Two of these strips, side by side, form the link that raises one end of a bench seat. Positions run along the strip from its lower pivot.

- 0 mm: turns on an 8 mm pin.
- 92 mm: turns on an 8 mm rivet, through which the player's weight arrives.
- 140 mm: a rivet with a 6 mm shank is clenched here and ties the two strips.
- 184 mm: turns on the 8 mm trunnion of a travelling nut.
- Worst load on one strip, with the seat low: 1.41 kN edgewise at 92 mm, held at both ends, together with 1.97 kN of compression from 92 to 184 mm.
- The neighbours allow at most 3.4 mm of thickness at the lower end.
- The bottom pivot sits 18 mm from a steel web; the strip swings past it. Beside the strip's outer face the web turns up into an ear, with a bend of 6 mm inside radius.

80,000 are needed a year, for dry indoor use.

The strip is a beam, loaded at its middle, so it stands on edge and stays flat: a crank would add bending from the thrust. It is S355, 25 x 3 mm.

At the middle hole the moment is 1,410 N x 184 mm / 4 = 65 N m. Over 302 mm³ that is 215 MPa. The compression adds 1,970 N / 51 mm² = 39 MPa. The sum of 254 stays below the 355 MPa yield.

Three holes are 8.1 mm, for 0.1 mm of play on their pivots. The one at 140 mm is 6.2 mm, for a shank that is clenched in it. The ends are rounded to 12.5 mm about their pivots, which clears the flat of the web by 5.5 mm at any angle. The strip runs over the bend, though: 0.4 mm from the ear, the bend stands 3.8 mm above the web and leaves 1.7 mm. A strip pushed towards the ear touches the bend 0.02 mm before it would touch the ear, so it still turns freely, but a bend of 8 mm would take up the whole 0.4 mm and the strip would rub.

One stroke of a compound die blanks the outline and pierces all four holes, so both strips of a pair match and the nut sits square. Zinc plating follows. The strip has no left or right face.

The part in CadQuery (millimetres):

```python
"""Link strip."""

import cadquery as cq

PIVOT_D = 8
SHANK_D = 6
PLAY = 0.1
PIVOT_HOLE = PIVOT_D + PLAY
SHANK_HOLE = SHANK_D + 0.2
SHEET = 3
LINK_L, LINK_W, LINK_TIE = 184, 25, 140
STAY_L = LINK_L / 2
LINK_HOLES = [(0, PIVOT_HOLE), (STAY_L, PIVOT_HOLE), (LINK_TIE, SHANK_HOLE), (LINK_L, PIVOT_HOLE)]  # place, diameter
width = LINK_W
holes = LINK_HOLES
thickness = SHEET

first, last = holes[0][0], holes[-1][0]
bar = (
    cq.Workplane("XY")
    .center(0, (first + last) / 2)
    .slot2D(last - first + width, width, 90)
    .extrude(thickness)
)
for y, diameter in holes:
    bar = bar.cut(cq.Workplane("XY").center(0, y).circle(diameter / 2).extrude(thickness))

result = bar
```
